This body carries a plug-in relay, its ten wires and all live parts on a TH 35 x 7.5 rail, at 250 V and -40 to 60 °C; 300,000 are needed a year. From the rail's back, centre line and the body's middle plane (X across, Y up, Z along the rail to the front), the relay's underside lies at Y 70.2 between X -11.2 and 18.2, with pins at X -9.3, -4.3, 0.7 and 15.7, Z ±3.75. Wires enter 45° downward and inward at Z ±3.75, with mouths at X/Y -25.3/59.8, -32.4/39.3, -39.5/18.8, 33.7/59.8 and 40.8/39.3; beside each lie a hairpin spring of 3.2 mm inner loop, 4.7 mm wide, and a pusher 3.6 mm wide, 4.7 mm at its nose, with 3.3 mm stroke. It also takes six 5.4 x 0.8 mm load conductors on edge, two 0.8 mm input conductors that run right through the middle wall and are 12.1 mm wide at their clamps, a 0.8 mm circuit board, a 3 mm light guide at X 23.7, Z 2.4, a 3 mm thick lever turning 16° about X -15.2, Y 77, and 0.8 mm side covers, within 14 mm overall width. Under each pair of wires but the lowest, a slit 1 mm high and 4.8 mm deep lets a plug-in bridge reach a leaf of the conductor.

Two poles must share 14 mm without touching, so a 1.2 mm middle wall parts them and every room opens to one side or the other. The mould then opens along the rail, with 0.5° draft. Flame-retardant PA6 insulates and still bends enough for a moulded latch.

Ribs 0.9 mm thick separate the conductors and hold them in flared grooves. Posts of 2.6 mm carry the springs. Pusher stops are part of the wire guides, so a screwdriver cannot overbend a spring.

Pin holes are about 1.5 x 1.2 mm at the floor and narrow downward, which leads the pins in and lets one slide from above form them. The lever's room crosses the middle plane and is walled off from the rear pole.

Underneath, the rail slots are 1.2 mm and close to 0.95 mm, so they wedge on the 1 mm lips. A 9.2 mm gap leaves the catch on two legs about 2.4 mm wide, which bend more easily than a full-width strap. Their roots are rounded to 0.7 mm.

CAD program (build123d, mm):

```python
"""Housing."""

import math
from functools import cache
from build123d import *

HALF = 7  # half the width
COVER_T = 0.8
SEAT = HALF - COVER_T
WALL, RIB, DRAFT = 1.0, 0.9, 0.5
WEB = 0.6  # half the middle wall that parts the two poles
RIM, SEAM = 0.7, 0.15  # the housing's edge round the covers, along the foot
PLAY = 0.1
RAIL_W = 35
RAIL_H = 7.5
RAIL_T = 1
RECESS = RAIL_W / 2 + 0.1  # DIN foot: 35.2 wide
LIP = RAIL_H - RAIL_T - 0.2  # DIN foot: slot of 1.2
SOLE = 3.6
FOOT = [(-37.6, 8.5), (-39.2, 7.2), (-39.2, 5.4), (-33.5, SOLE), (-RECESS, SOLE), (-RECESS, RAIL_H), (15.5, RAIL_H), (14.2, 14.2), (20.7, 14.2),
        (20.7, 4), (34, 4), (34, 14.4), (36.7, 14.4), (40.5, 15.1), (40.5, 23.5)]
RIM_ZONE = [(-41, 0), (42, 0), (42, 25), (39.6, 25), (39.6, 17), (-25, 17), (-25, 8.2), (-41, 8.2)]
WEDGE = 0.25  # hook and catch rise behind the lips; the catch bears on its lip's edge with the loop sprung 0.3
HOOK = [(-18, SOLE), (-15.5, SOLE), (-14.8, 4.3), (-14.8, 5.5), (-16.3, LIP), (-RECESS, LIP + WEDGE), (-18, LIP + WEDGE)]
LATCH = [(16, 14.6), (RECESS, RAIL_H), (RECESS, LIP + WEDGE), (16.4, LIP + 0.05), (16.4, 5.7), (18.7, 2.4), (19.6, 2), (37.5, 2), (40.6, 2.7), (41.2, 4.2), (40.7, 6.7),
         (36.4, 9.2), (36.6, 14.8), (35.8, 14.8), (35.6, 9), (37.2, 2.8), (19.8, 2.8), (18.9, 4.1), (18.8, RAIL_H), (17.9, 14.6)]
TOOL_POCKET = [(36.45, 9.3), (38, 3.7), (39.6, 4), (39.5, 9.3)]  # screwdriver 0.6 x 3.5
CORES, CORE_DEPTH = [[(16.9, 13.2), (17.6, 10.2), (17.9, 10.2), (17.5, 13.2)], [(-17.2, 4.5), (-15.8, 4.5), (-15.8, 5.2), (-17.2, 5.6)]], 0.5  # in latch and hook
FOOT_R, ROOT_R = 1.6, 0.7  # corners of the block inside the latch's loop, and the roots of its legs
LATCH_GAP_X, LATCH_GAP, LATCH_ROOT = 17.5, (9.2, 3.7, 0.8), 14.1  # parts the catch in two softer legs and ends short of the strap
BAY_X0 = -11.2
BAY_X1 = 18.2
FLOOR = 70.2
ROW, PIN_PITCH, PIN_HOLE, PIN_LEAD = 3.75, 5, (1.55, 1.3), 12
PIN_NO = -9.3
PIN_COM, PIN_NC = PIN_NO + PIN_PITCH, PIN_NO + 2 * PIN_PITCH
PIN_COIL, PIN_SPARE = PIN_NC + 15, PIN_NC + 4.7
LEVER_TOP, LAMP_TOP = 85.6, 85.4
TOWERS = [(28.4, 73), (28.4, 83.2), (BAY_X1, LAMP_TOP), (BAY_X1, FLOOR), (BAY_X0, FLOOR), (BAY_X0, LEVER_TOP), (-14.5, 84.9), (-18.4, 83.4), (-20.2, 83), (-20.2, 72.5)]
TIER_MID, TIER_REACH, TIER_TOP, TIER_STEP, TIER_PITCH = 4.2, 29.2, 63.5, 7.1, 20.5
COM, NO, NC, A2, A1 = TIERS = [Location((TIER_MID + side * (TIER_REACH + k * TIER_STEP), TIER_TOP - k * TIER_PITCH), (0, 90 + 90 * side, 0))
                               for side, k in ((-1, 0), (-1, 1), (-1, 2), (1, 0), (1, 1))]
BRIDGED = [COM, NO, A2, A1]
TIER_EDGE = [(6.4, 1.2), (0, 0), (0, -6), (1.8, -15)]
SLOT = Location((10.2, -20), -15)
MOUTH = [(-7.6, 1.3), (1.4, 1.3), (1.4, -2)]
SLIT_L, SLIT_W = 4.8, 1
LEAF_WINDOW = [(-5.9, 0.9), (-0.2, 0.9), (-0.2, 2.7), (-7.6, 2.7), (-5.9, 1.6)]
TONGUE_Z = 4.2
SLOT_TONGUE = [(-9, -3.65), (-7, -4.3), (3.4, -4.3), (3.4, 2.75), (-2.5, 2.75), (-2.5, 0), (-9, 0)]
FOOT_TONGUE = (-32.5, 3, -22, 5.1)
CLAMP = Location((0, -3.4), -45)
WIRE_Y = -0.4
FUNNEL = [(-3, 0), (-3, 2.5), (8.4, 2.45), (9.4, 1.4), (10, 1.4), (10, 0)]  # DIN 46228-4 ferrule, collar 4.7; wires stripped 8 to 10
PROBE, NOTCH = (1.2, -4.1, 8.2), (1.2, 6.7, 1.6)  # test opening, and notch at the pusher: diameter, Y, depth
NOSE = [(7.5, -5.6), (7.5, -3.45), (9.75, -3.45), (9.75, 1.45), (8.65, 2.65), (1.15, 2.65), (1.15, 3.05), (0, 3.05), (2.5, 6.75), (4.5, 6.75), (4.5, 4.45), (6.2, 4.45),
        (5.25, 5.6), (5.25, 8.25), (7.45, 9.55), (8.6, 9.55), (13, 5.5), (13.6, 6.15), (8.55, 10.85), (4.5, 10.1), (0, 7.5), (-4, 2)]  # funnel, pusher's stops and spring's pocket
CAPS = [(-4, -5.1, 10, 3.1), (0, 6.7, 2.2, 7.5)]  # the covers carry the outer half of each funnel and notch
CLAMP_BOSS = (12.3, -3.7)  # inside the bridge leaf's bend
PUSHER_W = 3.6
PUSHER_GUIDE = (-3, 3.1, 3, 6.7)
POST = (7.5, 7.15)
POST_D = 2.6
LOOP_W = 4.7
LEG_W = 3.2
POCKET = [(9.4, -1.35), (16.8, -1.35), (17.4, -0.75), (17.4, 1.2), (9.4, 1.2)]  # housing and cover wall the wire in on both sides of the spring's leg
PUSHER_LEDGE, SPRING_LEDGE = (-0.2, 3.5, 7.9, 4.5), (7, 4.4, 7.9, 9.8)
STRIP_T = 0.8
STRIP_R = 0.8
FACE_Y, WIRE_STOP, ROOF_Y, HEEL_X = -1.85, 17.9, 3.4, 15.85
CAGE = [(17.5, -4.5), (16.45, -5.55), (10.5, -5.55), (10.5, FACE_Y), (WIRE_STOP, FACE_Y), (WIRE_STOP, ROOF_Y)]  # bridge leaf, contact face, wire stop
COM_BAR, NO_BAR, NC_BAR = [pin + STRIP_T / 2 + 0.2 for pin in (PIN_COM, PIN_NO, PIN_NC)]  # each lies beside its pin
COM_RISE, NO_RISE, NC_RISE, INPUT_RISE = 0, 15, 30, 45  # degrees at which they leave their clamps
LANE_X, JOG, STUB_Y = -6, (54.8, 58), -4.7  # normally open passes common in this lane; normally closed has a stub for a leaf
SOCKET_LIP = [(0, 68), (0.3, 69)]
CLIP_T = 0.4
INPUT_WIDE = 5.5
INPUT_TAIL = 9.1
TAIL_W = 1
COIL_KNEE = 61
COIL_TAIL = 1.8
COIL_WINDOW = (14.3, 60.5, 19.5, 69.15)
SHELF, BARRIER, FLARE = 59.4, 7.2, 3  # the grooves flare to lead the conductors in
RIB_A, RIB_B, UNDER_FLOOR = PIN_COM - PIN_PITCH / 2, PIN_COM + PIN_PITCH / 2, FLOOR - WALL / 2
RIBS = [[(RIB_A, UNDER_FLOOR), (RIB_A, SHELF)], [(RIB_B, UNDER_FLOOR), (RIB_B, 23)], [(RIB_B, 33), (-20.5, 20.5)], [(-9, 28.3), (-9, 37.5)],
        [(-8.5, 48.7), (4, 48.7)], [(-11.5, SHELF), (BARRIER, SHELF)], [(-11.7, UNDER_FLOOR), (-11.7, 61)], [(4, UNDER_FLOOR), (4, SHELF)],
        [(BARRIER, UNDER_FLOOR), (BARRIER, RAIL_H + WALL / 2)]]
PEGS = [(-15, 37.3), (-21, 9.5), (14, 24), (6.3, 44), (2, 9.4), (27.5, 6), (38.6, 19)]
FRONT_BARBS = [Location((-9.3, 44), 180), Location((22, 26), 180), Location((20.7, 79))]  # hook behind the middle wall
REAR_BARBS = [Location((-9.3, 40.5), 180), Location((18.5, 26), 180), Location((20.7, 75))]
BARB_W = 2
BARB_T = 0.9
BARB = 0.4
TOWER_PEG, BOSS_D, PEG_D, PEG_L = (-15.7, 80), 2.7, 1.4, 3.5
PIVOT = (-15.2, 77)
PIVOT_D = 2.2
LEVER_T = 3
HUMP = [(-8.2, 63), (-6.9, 64.95), (-5.1, 66.4), (-4.2, 66.4), (-3, 65.2)]
LEVER_ROOM = [(3.4, 65.2), (3.4, 69.3), (-11.7, 69.3), (-12.1, 69.7), (-12.1, 87), (-18.7, 87), (-18.7, 83.2), (-19.3, 80), (-19.3, 72.5), (-17.7, 64.4), (-16.9, 63), *HUMP]
LEVER_SIDE = LEVER_T / 2 + 0.15
LEVER_BACK = 2.45
BOARD_T = 0.8
BOARD_PINS = [(11.2, 34.2), (11.2, 66.4)]
BOARD_PIN_D = 1.5
SOLDER_WINDOW = 3
LAMP_X = 23.7
LAMP_Z = 2.4
LAMP_SEAT = 83.7
LENS_D = 3.6
GUIDE_D = 3
GUIDE_GRIP = 2


def at(frame, points):
    """Points of a tier, clamp or slot in the side view."""
    return [tuple((frame * Pos(p)).position)[:2] for p in points]


def box(x0, y0, x1, y1):
    return [(x0, y0), (x1, y0), (x1, y1), (x0, y1)]


def drafted(sketch, z0, z1, angle=DRAFT):
    """A prism that narrows from z0 to z1; a negative angle widens it."""
    prisms = [Solid.extrude(Pos(Z=z0) * face, (0, 0, z1 - z0)) for face in sketch.faces()]
    return [p.draft([f for f in p.faces() if abs(f.normal_at().Z) < 0.5], Plane.XY.offset(z0), angle if z1 > z0 else -angle) for p in prisms]


def band(path, width, radius=STRIP_R + STRIP_T / 2):
    """The section of a bent strip, or of a rib, along its middle line."""
    with BuildSketch() as section:
        with BuildLine():
            FilletPolyline(*path, radius=radius) if len(path) > 2 else Line(*path)
        trace(line_width=width)
    return section.sketch


def prism(points, z0, z1):
    with BuildPart() as block:
        with BuildSketch(Plane.XY.offset(z0)):
            Polygon(*points)
        extrude(amount=z1 - z0)
    return block.part


def heel(heading):
    """The corner at which a conductor leaves its roof, to run on at this angle in the side view."""
    return HEEL_X - (STRIP_R + STRIP_T / 2) * math.tan(math.radians(135 - heading) / 2), ROOF_Y


def load_path(tier, heading, *upward):
    """Round the clamp, along the heading to the first upright, and up to the pin; normally closed has no leaf."""
    path = at(tier * CLAMP, [*(CAGE if tier in BRIDGED else [(CAGE[2][0], STUB_Y), *CAGE[3:]]), heel(heading)])
    (x, y), lane = path[-1], upward[0][0]
    return [*path, (lane, y + (lane - x) * math.tan(math.radians(heading))), *upward]


def run(path):
    """The stretch of a load conductor between its clamp and its lip."""
    k = next(i for i, (x, _) in enumerate(path) if x > PIN_NO)
    return [(Vector(path[k - 1]) + Vector(path[k])) / 2, *path[k:-1]]


COM_PATH = load_path(COM, COM_RISE, *at(Pos(COM_BAR), SOCKET_LIP))
NO_PATH = load_path(NO, NO_RISE, (LANE_X, JOG[0]), (NO_BAR, JOG[1]), *at(Pos(NO_BAR), SOCKET_LIP))
NC_PATH = load_path(NC, NC_RISE, *at(Pos(NC_BAR), SOCKET_LIP))
INPUT_X = heel(INPUT_RISE)[0]
INPUT_PATH = [*CAGE, heel(INPUT_RISE), (INPUT_X, INPUT_TAIL + TAIL_W / 2)]
INPUT_SLIT = [(CAGE[0][0] + PLAY, CAGE[0][1] + PLAY), *INPUT_PATH[1:-1], (INPUT_X, INPUT_WIDE + PLAY)]
TAILS = [*at(A1 * CLAMP, [(INPUT_X, INPUT_TAIL)]), *at(A2 * CLAMP, [(INPUT_X, INPUT_TAIL)]), *[(PIN_COIL + side * COIL_TAIL, COIL_KNEE) for side in (-1, 1)]]
COVER_PEGS = PEGS + [p for tier in TIERS for p in at(tier * CLAMP, [CLAMP_BOSS])]


@cache
def outline(inset=0):
    """The side view that the covers close."""
    left, right = [[p for tier in tiers for p in at(tier, TIER_EDGE) + at(tier * SLOT, MOUTH)] for tiers in ((COM, NO), (A2, A1))]
    with BuildSketch() as side:
        Polygon(*left, *at(NC, TIER_EDGE[:3]), *FOOT, *right[::-1], *TOWERS)
        if inset:
            offset(amount=-inset)
        fillet([v for v in side.vertices() if v.X > 0 and v.Y < 6], FOOT_R - inset)
    return side.sketch


def slit_block(gap):
    """The end and lower lip of a bridge slit."""
    (_, top), (end, bottom) = MOUTH[1:]
    return [(0, top - gap), (end - gap, top - gap), (end - gap, bottom + gap), (-SLIT_L - 0.5, bottom + gap), (-SLIT_L, -SLIT_W / 2), (0, -SLIT_W / 2)]


@cache
def rooms():
    """The hollows of one side, between rim, ribs, bosses and the clamps' guides."""
    with BuildSketch() as hollows:
        add(outline(WALL))
        for tier in BRIDGED:
            Polygon(*at(tier * SLOT, LEAF_WINDOW))
        for tier in TIERS:
            Polygon(*at(tier * CLAMP, NOSE), mode=Mode.SUBTRACT)
        for path in RIBS:
            add(band(path, RIB), mode=Mode.SUBTRACT)
        with Locations(COVER_PEGS):
            Circle(BOSS_D / 2, mode=Mode.SUBTRACT)
        Polygon(*box(BAY_X1, LAMP_SEAT - GUIDE_GRIP, TOWERS[0][0], LAMP_TOP), mode=Mode.SUBTRACT)
    return hollows.sketch


def grown(polygons, by=0):
    """Polygons as one sketch, with a clearance round them."""
    with BuildSketch() as zones:
        for points in polygons:
            Polygon(*points)
        if by:
            offset(amount=by, kind=Kind.INTERSECTION)
    return zones.sketch


def caps(by=0):
    return grown([at(tier * CLAMP, box(*cap)) for tier in TIERS for cap in CAPS], by)


def tongues(by=0):
    return grown([at(COM * SLOT, SLOT_TONGUE), at(NO * SLOT, SLOT_TONGUE), box(*FOOT_TONGUE)], by)


@cache
def funnels():
    """Wire funnels, test openings and notches of the front pole."""
    with BuildPart() as bores:
        with BuildSketch(), Locations((0, WIRE_Y)):
            Polygon(*FUNNEL)
        revolve(axis=Axis((0, WIRE_Y, 0), (1, 0, 0)))
        for d, y, depth in (PROBE, NOTCH):
            with BuildSketch(Plane.YZ), Locations((y, 0)):
                Circle(d / 2)
            extrude(amount=depth)
    return [Pos(Z=ROW) * tier * CLAMP * bores.part for tier in TIERS]


@cache
def top_openings():
    """Pin holes, the toe's slot and the seat of the light guide."""
    mouth, top = FLOOR + 2 * PLAY, LAMP_TOP + 5
    with BuildPart() as holes:
        with BuildSketch(Plane.ZX.offset(mouth)):
            with Locations([(z, x) for x in (PIN_NO, PIN_COM, PIN_NC, PIN_SPARE, PIN_COIL) for z in (ROW, -ROW)]):
                Rectangle(*PIN_HOLE)
        extrude(amount=top - mouth)
        for face in holes.faces().group_by(Axis.Y)[0]:
            extrude(face, amount=WALL + 4 * PLAY, taper=PIN_LEAD)
        with BuildSketch():
            Polygon(*box(BAY_X0 + PLAY, FLOOR - WALL, LEVER_ROOM[0][0] - PLAY, top))
        extrude(amount=LEVER_SIDE, both=True)
        with BuildSketch(Plane.ZX.offset(LAMP_SEAT)), Locations((LAMP_Z, LAMP_X)):
            Circle(GUIDE_D / 2)
        extrude(amount=-GUIDE_GRIP - 2 * PLAY)
        with BuildSketch(Plane.ZX.offset(LAMP_SEAT)), Locations((LAMP_Z, LAMP_X)):
            Circle(LENS_D / 2 + PLAY)
        extrude(amount=top - LAMP_SEAT)
    return holes.part


def spring_post():
    with BuildPart() as post:
        Cone(POST_D / 2, (POST_D - PLAY) / 2, SEAT - PLAY, align=(Align.CENTER, Align.CENTER, Align.MIN))
        chamfer(post.edges().group_by(Axis.Z)[-1], 0.5)
    return post.part


def latch_gap():
    with BuildPart() as gap:
        with BuildSketch(Plane.ZX), Locations((0, LATCH_GAP_X)):
            RectangleRounded(*LATCH_GAP)
        extrude(amount=LATCH_ROOT, taper=DRAFT)
    return gap.part


@cache
def deep_pockets():
    """The lever's room and the latch's tool pocket: open to the front, deeper than the middle wall."""
    return drafted(grown([LEVER_ROOM]), -LEVER_SIDE, HALF, -DRAFT) + drafted(grown([TOOL_POCKET]), WALL - HALF, HALF, -DRAFT)


@cache
def make_housing():
    with BuildSketch() as body:
        add(outline())
        Polygon(*HOOK)
        Polygon(*LATCH)
        fillet([v for v in body.vertices() if 14 < v.X < 36 and 14 < v.Y < 15], ROOT_R)
        for tier in BRIDGED:
            Polygon(*at(tier * SLOT, slit_block(-0.3)))
    with BuildSketch() as seat:
        Rectangle(200, 200)
        Polygon(*RIM_ZONE, mode=Mode.SUBTRACT)
        add(outline(RIM))
        for tier in BRIDGED:
            Polygon(*at(tier * SLOT, slit_block(SEAM)), mode=Mode.SUBTRACT)
    grooves = [*[run(path) for path in (COM_PATH, NO_PATH, NC_PATH)], *[[(x - CLIP_T, SHELF - RIB), (x - CLIP_T, SHELF + RIB)] for x in (COM_BAR, NO_BAR, NC_BAR)]]
    guides = grown([at(tier * CLAMP, box(*PUSHER_GUIDE)) for tier in TIERS])
    with BuildPart() as housing:
        add(drafted(body.sketch, 0, HALF))
        extrude(Pos(Z=SEAT) * seat.sketch, amount=COVER_T, mode=Mode.SUBTRACT)
        add(drafted(rooms(), WEB, HALF, -DRAFT), mode=Mode.SUBTRACT)
        # Grooves take the conductors and their pin leaves through the ribs
        for groove in grooves:
            add(drafted(band(groove, STRIP_T + PLAY), WEB, HALF, -FLARE), mode=Mode.SUBTRACT)
        add(drafted(guides, ROW - PUSHER_W / 2 - PLAY, HALF, -DRAFT), mode=Mode.SUBTRACT)
        extrude(Pos(Z=ROW) * caps(PLAY), amount=HALF, mode=Mode.SUBTRACT)
        extrude(Pos(Z=TONGUE_Z - PLAY) * (tongues(PLAY) & outline(RIM)), amount=HALF, mode=Mode.SUBTRACT)
        add(funnels(), mode=Mode.SUBTRACT)
        # Ledges carry the springs and pushers clear of the middle wall; each spring hangs on a post
        for ledge, width in ((POCKET, LEG_W), (box(*PUSHER_LEDGE), PUSHER_W), (box(*SPRING_LEDGE), LOOP_W)):
            add([prism(at(tier * CLAMP, ledge), 0, ROW - width / 2 - PLAY) for tier in TIERS])
        with Locations([p for tier in TIERS for p in at(tier * CLAMP, [POST])]):
            add(spring_post())
        # The input conductors run right through
        for tier in (A1, A2):
            add(drafted(band(at(tier * CLAMP, INPUT_SLIT), STRIP_T + 2 * PLAY), 0, HALF, -DRAFT), mode=Mode.SUBTRACT)
        add(prism(box(*COIL_WINDOW), 0, WEB), mode=Mode.SUBTRACT)
        with Locations(COVER_PEGS):
            Hole(PEG_D / 2, HALF)
        with Locations(TAILS):
            Hole(SOLDER_WINDOW / 2, HALF)
        with Locations(FRONT_BARBS + REAR_BARBS):
            Box(BARB_W + 4 * PLAY, BARB_T + BARB + PLAY, 2 * WALL, align=(Align.CENTER, Align.MAX, Align.CENTER), mode=Mode.SUBTRACT)
        add([prism(core, HALF - CORE_DEPTH, HALF) for core in CORES], mode=Mode.SUBTRACT)
        mirror(about=Plane.XY)
        # The lever's room lies across the middle, walled off from the rear pole
        extrude(Pos(Z=-LEVER_BACK) * (grown([LEVER_ROOM], COVER_T) & outline(0.3)), amount=LEVER_BACK + LEVER_SIDE)
        add(deep_pockets(), mode=Mode.SUBTRACT)
        with Locations((*PIVOT, -LEVER_SIDE)):
            Cylinder(PIVOT_D / 2, 2 * LEVER_SIDE + PEG_L, align=(Align.CENTER, Align.CENTER, Align.MIN))
        chamfer(housing.edges(Select.LAST).sort_by(Axis.Z)[-1], 0.3)
        with BuildSketch(Plane.XY.offset(-LEVER_BACK)), Locations(TOWER_PEG):
            Circle(BOSS_D / 2)
        extrude(amount=LEVER_BACK - SEAT, taper=DRAFT)
        with Locations((*TOWER_PEG, -SEAT)):
            Hole(PEG_D / 2, SEAT - LEVER_BACK)
        with BuildSketch(Plane.XY.offset(WEB)), Locations(BOARD_PINS):
            Circle(BOARD_PIN_D / 2)
        extrude(amount=2 * BOARD_T)
        add([top_openings(), latch_gap()], mode=Mode.SUBTRACT)
    return housing.part


result = make_housing()
```
